We need 400 double-acting pistons a year for a rotary unit in which each drives a 16-tooth pinion (module 2, 20 degrees, profile shift 0.3, 24 mm wide) through half a turn, at up to 8 bar in a 40 mm bore. The pinion's axis crosses the bore's middle square to it, 28 mm from the bore's axis, and its opening in the bore wall reaches 18.3 mm either way; its two bearings, 47 mm across and 31 mm apart, centred on the bore, reach into the bore there; the lower stop is a ring 20 to 22.8 mm across, 81.1 mm below the middle, with a 20 mm absorber standing 18 mm above it and its rod 12 mm higher still, all of which is stroke, and the end cover lies 83 mm above the middle. Should the opposite stop be set more than 3 degrees too far out, the piston must meet the cover before its teeth run out.

Half a turn on a 16 mm pitch radius is 50.3 mm of travel, and no ring may run over the pinion's opening. At 112 mm long, the piston keeps its innermost guide ring 20.4 mm from the middle at the end of the stroke, against the opening's 18.3.

Each 39.6 mm head has a groove for an O-ring and one for a PTFE guide ring, which keeps steel off the bore. The waist between them is 31 mm, which passes the pinion's bearings with 0.6 mm to spare, so it can't be thicker. A flat and 11 tooth gaps are cut there, leaving teeth about 21 mm wide at the datum line for the 1,005 N push.

A pocket 21 mm wide and 19 mm deep swallows the absorber, so the cylinder needn't be longer. Its floor pushes the rod in 11 mm and leaves the last 1 mm free, so the piston stops on the ring and not on the absorber. On the other end, a 0.7 mm pad leaves 1.17 mm to the cover, which is 4.2 degrees. I turn the piston from 42CrMo4 with tailstock support, mill and cut the rack, and induction harden the teeth.

CAD program (build123d, mm):

```python
"""Rack piston. Two piston heads with the rack cut in the waist between them; the teeth point to +x."""

from dataclasses import dataclass
from math import pi, radians, tan
from build123d import *

UP = (0, 0, 1)
REAM_STOCK, REAM_RUNOUT = 0.2, 0.6
LEAD = 0.5  # chamfer on the outer end of each head


@dataclass(frozen=True)
class Holes:
    """Like holes: their mouths, the way into the piece, and their sizes."""
    at: list
    way: tuple
    d: float
    depth: float
    through: bool = False
    reamed: bool = False
    thread: float = 0
    pitch: float = 0
    tap: float = 0
    seat: tuple = ()  # counterbore: diameter, depth
    sink: float = 0  # 90 degree countersink or lead-in: diameter
    pointed: bool = False  # the drill's 140 degree point lies open in another passage


BORE_D = 40
BORE_X = 28
MODULE = 2
TEETH = 16
SHIFT = 0.3
PRESSURE_ANGLE = 20
BACKLASH = 0.06
PITCH_R = MODULE * TEETH / 2
ABSORBER_D = 20
ABSORBER_OUT = 18
RACK_L, HEAD_L, HEAD_D, WAIST_D, RACK_GAPS = 112, 12, 39.6, 31, 11
RACK_DATUM = BORE_X - PITCH_R - SHIFT * MODULE
RACK_HALF = [(WAIST_D / 2, RACK_L / 2 - HEAD_L), (HEAD_D / 2, RACK_L / 2 - HEAD_L), (HEAD_D / 2, RACK_L / 2 - LEAD), (HEAD_D / 2 - LEAD, RACK_L / 2)]
RACK_SEAL_GROOVE, GUIDE_GROOVE = (RACK_L / 2 - 4.8, 3.2, 35.7), (RACK_L / 2 - 10.5, 4, 37)
RACK_FLAT_L = RACK_L - 2 * HEAD_L - 2
RACK_PAD_D, RACK_PAD_H = 19, 0.7  # if a stop sleeve is set too far out, this pad on the other piston meets the end cover before the teeth run out
RACK_POCKET = Holes([(0, 0, -RACK_L / 2)], UP, ABSORBER_D + 1, ABSORBER_OUT + 1)


def drill(*tables):
    """Cuts tables of holes into the part that is being built."""
    for h in tables:
        with Locations(*[Plane(origin=p, z_dir=-Vector(h.way)) for p in h.at]):
            steps = [(h.d, h.depth), (h.thread, h.tap), h.seat or (0, 0)]
            if h.reamed and not h.through:
                steps.append((round(h.d - REAM_STOCK, 1), h.depth + REAM_RUNOUT))
            for d, depth in steps:
                if d:
                    Cylinder(d / 2, depth, align=(Align.CENTER, Align.CENTER, Align.MAX), mode=Mode.SUBTRACT)
            if h.pointed:
                with Locations(Pos(0, 0, -h.depth) * Rot(180, 0, 0)):
                    Cone(h.d / 2, 0, h.d / 2 * tan(radians(20)), align=(Align.CENTER, Align.CENTER, Align.MIN), mode=Mode.SUBTRACT)
            if h.sink:
                Cone(h.d / 2, h.sink / 2, (h.sink - h.d) / 2, align=(Align.CENTER, Align.CENTER, Align.MAX), mode=Mode.SUBTRACT)


def outline(points, plane=Plane.XY):
    """A closed sketch through these corners; a third number rounds its corner."""
    with BuildSketch(plane) as sketch:
        with BuildLine():
            Polyline(*[p[:2] for p in points], close=True)
        make_face()
        for x, y, radius in (p for p in points if len(p) > 2):
            fillet(sketch.vertices().sort_by_distance((x, y))[0], radius)
    return sketch.sketch


def turned(profile, bore=()):
    """The half section of a turned piece, from its outside and its bore as (radius, z) in the same sense."""
    return outline([*profile, *reversed(bore or [(0, profile[0][1]), (0, profile[-1][1])])], Plane.XZ)


def round_step(d, z0, z1, mode=Mode.ADD, plane=Plane.XY):
    """Adds or cuts a cylinder on the plane's axis."""
    with Locations(plane.offset((z0 + z1) / 2)):
        Cylinder(d / 2, abs(z1 - z0), mode=mode)


def groove(start, width, floor_d, open_d):
    """Cuts a ring groove about z, from its floor to the diameter at which it is open."""
    revolve(outline([(floor_d / 2, start), (open_d / 2, start), (open_d / 2, start + width), (floor_d / 2, start + width)], Plane.XZ), Axis.Z, mode=Mode.SUBTRACT)


def other_end(start, width, floor_d):
    return -start - width, width, floor_d


lean = tan(radians(PRESSURE_ANGLE))
gap = (pi * MODULE / 2 + BACKLASH) / 2
side = [(RACK_DATUM + rise, gap + rise * lean) for rise in (-1.25 * MODULE, MODULE)]
with BuildPart() as part:
    revolve(turned([(r, -z) for r, z in reversed(RACK_HALF)] + RACK_HALF), Axis.Z)
    round_step(RACK_PAD_D, RACK_L / 2, RACK_L / 2 + RACK_PAD_H)
    for ring in (RACK_SEAL_GROOVE, GUIDE_GROOVE):
        groove(*ring, BORE_D)
        groove(*other_end(*ring), BORE_D)
    with Locations((RACK_DATUM + MODULE, 0, 0)):
        Box(WAIST_D, WAIST_D, RACK_FLAT_L, align=(Align.MIN, Align.CENTER, Align.CENTER), mode=Mode.SUBTRACT)
    with BuildSketch(Plane.XZ):
        with GridLocations(0, pi * MODULE, 1, RACK_GAPS):
            Polygon(*[(x, -z) for x, z in side], *reversed(side), align=None)
    extrude(amount=WAIST_D / 2, both=True, mode=Mode.SUBTRACT)
    drill(RACK_POCKET)

result = part.part
```
